Ceiling cameras find a driverless truck by a flat mark on its mast, at least 300 by 200 mm and clear from above; this part is that mark, and it ties together two upright steel tubes of 38 mm, 330 mm apart. It also carries a 72 mm beacon over one tube, with two M3 screws 60 mm apart and its lead going down that tube, and two 550 g laser scanners that look down the truck's flanks. From the tube tops and the middle between them, each scanner's seat is centred 288 mm out and 53 mm down, faces outwards, leans 7° from plumb with its foot further out, and takes two M5 screws 88 mm apart on a level line. People may touch the edges when servicing; 200 a year.

Mark, tie and scanner seats come from one sheet: 3 mm S355, laser-cut, with a flap bent down at each end and the whole welded onto the tubes. One piece also fixes the angle between the two scanners and the mast.

The flat is 240 by 420 mm with 25 mm corners. The beacon covers one end, which leaves 339 by 240 mm clear.

Narrower arms, 120 mm wide, run on to the bends 280 mm from the middle. There the flaps turn down by 83°, which gives the 7° lean. Each is 100 mm long with its screw holes at 55 mm, and has 13 mm of metal beside them.

A 14 mm hole over the tube takes the beacon's lead, and its M3 screws are tapped in the sheet. The edges are broken all round.

The model, in build123d:

```python
"""Mast head."""

import math
from functools import cache
from build123d import *

SIDES = (-1, 1)  # near, far
T3 = 3.04
CLEAR = {3: 3.4, 4: 4.5, 5: 5.5, 6: 6.6, 8: 9, 10: 11, 12: 13.5}  # clearance holes


def sin(a):
    return math.sin(math.radians(a))


def cos(a):
    return math.cos(math.radians(a))


MAST_Y = 165
MAST_HEAD = (240, 420)
BEACON_SCREWS = [(-30, 0), (30, 0)]
FLAP_Y = 280
FLAP_L = 100
FLAP_W = 120
FLAP_ANGLE = 83
FLAP_AT = 55
SCANNER_SCREWS = [(0, -44), (0, 44)]
CUT = Mode.SUBTRACT


def holes(d, at):
    with Locations(*at):
        Circle(d / 2, mode=CUT)


def rounded_polygon(points):
    turn = sum(a[0] * b[1] - a[1] * b[0] for a, b in zip(points, [*points[1:], points[0]]))
    with BuildSketch() as shape:
        Polygon(*[p[:2] for p in points[:: 1 if turn > 0 else -1]], align=None)
        for x, y, r in (p for p in points if len(p) == 3):
            fillet(shape.vertices().sort_by_distance((x, y, 0))[0], r)
    return shape.sketch


def bent_strip(path, t, r):
    """The section of a sheet along the middle line path, with inside radius r."""
    ways = [(Vector(b) - Vector(a)).normalized() for a, b in zip(path, path[1:])]
    left, right = [], []
    for p, a, b in zip(path, [ways[0], *ways], [*ways, ways[-1]]):
        shift, turn = Vector(-a.Y - b.Y, a.X + b.X) * (t / 2 / (1 + a.dot(b))), a.cross(b).Z
        for side, s in ((left, 1), (right, -1)):
            side.append((p[0] + s * shift.X, p[1] + s * shift.Y, *([r if s * turn > 0 else r + t] if abs(turn) > 1e-6 else [])))
    return rounded_polygon(left + right[::-1])


def facing(at, z, x=None):
    return Plane(at, x_dir=x, z_dir=z).location


def flipped(v, side):
    """A near-side point or direction, on that side."""
    v = Vector(v)
    return Vector(v.X, -side * v.Y, v.Z)


def on(plane, at, out=0, side=-1):
    return facing(flipped(plane.from_local_coords((*at, out)), side), flipped(plane.z_dir, side), flipped(plane.x_dir, side))


def moved(points, by):
    return [(x + by[0], y + by[1]) for x, y in points]


FLAP = Plane((0, -FLAP_Y, T3 / 2), (0, -cos(FLAP_ANGLE), -sin(FLAP_ANGLE)), (0, -sin(FLAP_ANGLE), cos(FLAP_ANGLE)))  # the near one's middle plane, x down the slope
FLAP_SEATS = [on(FLAP, (FLAP_AT, 0), T3 / 2, s) for s in SIDES]
FLAP_BOLTS = [place * Pos(*p) for place in FLAP_SEATS for p in SCANNER_SCREWS]


@cache
def make_mast_head():  # the target for the ceiling cameras
    with BuildPart() as head:
        with BuildSketch():
            RectangleRounded(*MAST_HEAD, 25)
            holes(14, [(0, -MAST_Y)])
            holes(3, moved(BEACON_SCREWS, (0, -MAST_Y)))
        extrude(amount=T3)
        edge = FLAP.from_local_coords((FLAP_L, 0))
        for s in SIDES:
            with BuildSketch(Plane.YZ):
                add(bent_strip([(s * (MAST_HEAD[1] / 2 - 1), T3 / 2), (s * FLAP_Y, T3 / 2), (-s * edge.Y, edge.Z)], T3, T3))
            extrude(amount=FLAP_W / 2, both=True)
        with Locations(*FLAP_BOLTS):
            Cylinder(CLEAR[5] / 2, 2 * T3 + 1, mode=CUT)
    return head.part


result = make_mast_head()
```
